A tracked robot's arm stands on a plate between two hull walls, and the rear edge of that plate needs a member across the frame. The frame's side members are 50 mm high, with inner faces 454 mm apart. The hull walls, 228 mm apart outside, have slots for it 25.4 mm wide and 50 deep, open at the top. The plate meets its front face flush with the top. Arm weight and braking torque put about 570 N on its middle. It must stay rigidly joined to all of these in damp and dust; 30 are needed a year.

The slots and side members ask for something 25 mm wide and 50 high, welded all round. I take S235 box tube, 25 × 50 × 2 mm, sawn square to 454 mm so that it butts against both side members. Suppose the hull walls gave no help: 570 N × 454 / 4 = 65 N m, over about 3,050 mm³ at the vent hole, is 21 MPa. A solid bar would add weight for nothing.

Welding shuts both ends, and the hot air inside would blow through the last bead. A 4.5 mm hole in the middle of the underside lets it out, and faces down so that water doesn't stand in it. There are no other holes, so the piece can go in either way round.

The part in build123d (millimetres):

```python
"""Cross rail."""

from functools import cache
from build123d import *

FRAME_W = 504
RAIL_W, RAIL_H, RAIL_WALL, RAIL_R = 25, 50, 2, 4
DOWN = (Align.CENTER, Align.CENTER, Align.MAX)


def drill(places, d, depth):
    with Locations(*places):
        Cylinder(d / 2, depth, align=DOWN, mode=Mode.SUBTRACT)


def rail(length, mitred):
    """A length of the frame's box tube along x, its outer face toward -y."""
    with BuildSketch(Plane.YZ, mode=Mode.PRIVATE) as tube:
        RectangleRounded(RAIL_W, RAIL_H, RAIL_R)
        RectangleRounded(RAIL_W - 2 * RAIL_WALL, RAIL_H - 2 * RAIL_WALL, RAIL_R - RAIL_WALL, mode=Mode.SUBTRACT)
    extrude(tube.sketch, amount=length / 2, both=True)
    for end in (-1, 1) if mitred else ():
        split(bisect_by=Plane((end * (length - RAIL_W) / 2, 0, 0), z_dir=(end, 1, 0)), keep=Keep.BOTTOM)


@cache
def make_cross_rail():
    with BuildPart() as part:
        rail(FRAME_W - 2 * RAIL_W, False)
        drill([(0, 0, -RAIL_H / 2 + RAIL_WALL + 1)], 4.5, RAIL_WALL + 1)  # vent for welding
    return part.part


result = make_cross_rail()
```
